Inside each leg of a walking toy, a second strut runs beside the leg and keeps the foot level. Sizes are in mm from the axis of the upper rod.

- Upper rod: steel, 4.0. It is pushed in blind, with a pointed end, while the strut hangs in a guide 7.6 wide. Length along the rod: 6.4 at most.
- Lower pin: steel, 2.0, exactly 80 below. It stands between two cheeks 4.5 apart.
- It turns 6° each way on both, about once a second.
- From 29 to 48 below, the leg's inside leaves 9 in front of the line between the axes, but only 0.6 behind it at the leg's seam. The back wall curves forward from there: 3.8 outward of the seam it stands 0.5 in front of the line. The strut's middle lies 2 outward of the seam.
- Load: 23 N, push or pull.
- Play at the ends tilts the foot, so keep it small.
- The same piece must serve left and right. 200,000 a year.

A straight bar would hit the back of the leg, so this one bows forward by 4 between its eyes. With 6 of width its rear edge then lies 1 in front of the line. The wall is nearest at the strut's outer face, 2 + 1.8 = 3.8 outward of the seam, and there the edge clears it by 1 − 0.5 = 0.5.

The bow costs some bending: 23 × 4 = 92 N·mm on a section 3.6 thick and 6 wide gives 4.3 MPa, plus 1.1 MPa of direct stress. ABS carries that easily, and moulding holds the 80 mm between the eyes from shot to shot.

The upper eye is 7.2 across and 6.2 long, so the guide centres it. A funnel 0.7 deep at each end catches the rod's point. The bores are 4.1 and 2.1, just 0.1 over their pins. The lower end is 3.6 thick and turns freely between the cheeks.

Both faces are alike, so one mould serves both legs.

CAD program (build123d, mm):

```python
"""Levelling link. Bowed forward to pass inside the knee. Its origin is midway between its eyes."""

import math
from build123d import *

PIN_DRAFT = 0.7
PIN_RUN_D = 2.1
LEAD_IN = 0.3
HIP_Z = 100
ANKLE_Z = 20
ROD_RUN_D = 4.1
LINK_WIDE, LINK_THICK, LINK_EYES, LINK_BOW = 6, 3.6, (7.2, 6.4), 4  # the eyes' outer diameters: at the hip, at the ankle
EYE_LONG = 6.2
EYE_FUNNEL = 0.7


def peg(at, d, h0, h1, draft=PIN_DRAFT):
    """A round peg or bore of diameter d at h0. It narrows toward h1, or widens with a negative draft."""
    place, long = Plane((*at, h0), z_dir=(0, 0, h1 - h0)), abs(h1 - h0)
    return Solid.make_cone(d / 2, d / 2 - long * math.tan(math.radians(draft)), long, place) if draft else Solid.make_cylinder(d / 2, long, place)


def funnel(at, d, h, deep):
    """A lead-in of 45 degrees at the mouth h of a bore that goes on toward h + deep."""
    past = math.copysign(0.1, deep)
    return peg(at, d + 2 * abs(deep + past), h - past, h + deep + past, 45)


half = (HIP_Z - ANKLE_Z) / 2
path = ((0, half), (0, half - 5), (-LINK_BOW, half - 18), (-LINK_BOW, 18 - half), (0, 5 - half), (0, -half))
with BuildPart() as link:
    with BuildSketch():
        Polygon(*((u + LINK_WIDE / 2, v) for u, v in path[::-1]), *((u - LINK_WIDE / 2, v) for u, v in path), align=None)
        with Locations(path[-1]):
            Circle(LINK_EYES[1] / 2)
    extrude(amount=LINK_THICK / 2, both=True)
    add([peg(path[0], LINK_EYES[0], 0, s * EYE_LONG / 2) for s in (-1, 1)])
    with Locations(path[0]):
        Hole(ROD_RUN_D / 2)
    with Locations(path[-1]):
        Hole(PIN_RUN_D / 2)
    add([funnel(at, d, s * long / 2, -s * deep) for s in (-1, 1)
         for at, d, long, deep in ((path[0], ROD_RUN_D, EYE_LONG, EYE_FUNNEL), (path[-1], PIN_RUN_D, LINK_THICK, LEAD_IN))], mode=Mode.SUBTRACT)

result = link.part
```
